Design the rear door of a power cabinet on a hand-pushed lifter. It is opened for battery service and must let warm air out.

- The cabinet is 304.8 mm wide. Its side walls end 28 mm in front of the deck's rear edge, which the closed door should not pass, apart from vents and latch.
- Heights count from the deck. The lid's lip comes down to 754 mm.
- A battery sill, 274 mm wide and 15 mm high, stands on the deck and reaches 23.3 mm behind the walls' ends.
- A 720 mm long steel hinge, with a 17 mm leaf, carries the door at its left side, seen from behind the machine.
- The latch barrel is 19 mm with flats 16 mm apart. It sits 105 mm from the middle, away from the hinge, 459 mm high.
- The cabinet also holds a 120 V charger, so the door has its own earth strap. This goes on an M4 stud inside the door, 112 mm from the middle toward the hinge, 339 mm high.
- Drips must stay out. Yearly need: 120.

The battery sill makes this a hollow door. A shallow pan, 25 mm deep, closes over it and leaves almost 3 mm behind it. Flanges along both sides and the top stiffen the sheet. The lower edge has none, so it can swing over the sill.

The door is 304.8 mm wide like the cabinet. At 747 mm high, it starts 4 mm above the deck and ends 3 mm below the lid's lip. The side flange also gives the hinge leaf a flat place to be welded.

It carries little beyond itself and the latch, so 1.9 mm DC01 is enough. The blank is punched with standard tools and folded three times; the corners close to a 0.4 mm gap without welding.

The latch hole has two flats, which stop the barrel from turning. Three louvres low and three high let air pass through. They are 100 mm long and open downward against drips.

Paint in the hinge could cut the door off from earth, so the strap's M4 stud is welded to the inner face before painting, and its thread is masked. The stud is a bought part and is not in the program.

CAD program (build123d, mm):

```python
"""Cabinet door. Its outer face lies on z = 0, y up from its lower edge, and the hinge is on the +x side.
DOOR_LOW, DOOR_HIGH, LATCH_Z and DOOR_LOUVRE_ZS are heights above the floor, which is 181 below the deck."""

import math
from build123d import *

GAUGE_14 = 1.9
CORNER_GAP = 0.4
CABINET_W = 304.8
DOOR_D = 25
DOOR_LOW = 185
DOOR_HIGH = 932
LATCH_Y = 105
LATCH_Z = 640
LATCH_D = 19
LATCH_FLATS = 16
DOOR_LOUVRE, DOOR_LOUVRE_ZS = (100, 14, 6), [z + 19.5 * k for z in (233, 750) for k in range(3)]
X = Vector(1, 0, 0)
Z = Vector(0, 0, 1)


def flange(a, b, t, radius, height, grow=(0, 0)):
    """A flange folded up from the edge a to b of a sheet on z = 0, which lies to its left. Past the bend it grows at both ends."""
    along = (Vector(*b) - Vector(*a)).normalized()
    section = Plane(origin=Vector(*b), x_dir=along.cross(Z), z_dir=-along)
    with BuildPart() as part:
        with BuildSketch(section):
            with Locations((0, radius + t)):
                Circle(radius + t)
                Circle(radius, mode=Mode.SUBTRACT)
            Rectangle(radius + t, radius + t, align=Align.MIN, mode=Mode.INTERSECT)
        extrude(amount=math.dist(a, b))
        if height > radius + t:
            with BuildSketch(section.offset(-grow[1])):
                with Locations((radius, radius + t)):
                    Rectangle(t, height - radius - t, align=Align.MIN)
            extrude(amount=math.dist(a, b) + sum(grow))
    return part.part


def pan(width, length, t, radius, height):
    """A sheet from y = 0 to length with flanges on both sides and at its far end; the sides close the corners."""
    edge = radius + t
    x, y = width / 2 - edge, length - edge
    with BuildPart() as part:
        Box(2 * x, y, t, align=(Align.CENTER, Align.MIN, Align.MIN))
        add(flange((x, 0), (x, y), t, radius, height, (0, edge)))
        add(flange((-x, y), (-x, 0), t, radius, height, (edge, 0)))
        add(flange((x, y), (-x, y), t, radius, height, (radius - CORNER_GAP, radius - CORNER_GAP)))
    return part.part


def louvre(length, width, height):
    """The hood of a louvre on z = 0, open toward -y."""
    with BuildPart() as part:
        with BuildSketch(Plane.YZ):
            Polygon((-width / 2, 0), (width / 2, 0), (-width / 2, height), align=None)
        extrude(amount=length / 2, both=True)
        with BuildSketch(Plane.XZ):
            Trapezoid(length, height, 45, align=(Align.CENTER, Align.MIN))
        extrude(amount=width, both=True, mode=Mode.INTERSECT)
    return part.part


with BuildPart() as door:
    add(pan(CABINET_W, DOOR_HIGH - DOOR_LOW, GAUGE_14, GAUGE_14, DOOR_D))
    with BuildSketch():
        with Locations((-LATCH_Y, LATCH_Z - DOOR_LOW)):
            Circle((LATCH_D + 0.2) / 2)
            Rectangle(2 * LATCH_D, LATCH_FLATS + 0.2, mode=Mode.INTERSECT)
    extrude(amount=GAUGE_14, mode=Mode.SUBTRACT)
    for depth, mode in ((0, Mode.ADD), (GAUGE_14, Mode.SUBTRACT)):
        with Locations(*[Plane(origin=(0, z - DOOR_LOW, depth), x_dir=-X, z_dir=-Z) for z in DOOR_LOUVRE_ZS]):
            add(louvre(*DOOR_LOUVRE), mode=mode)

result = door.part
```
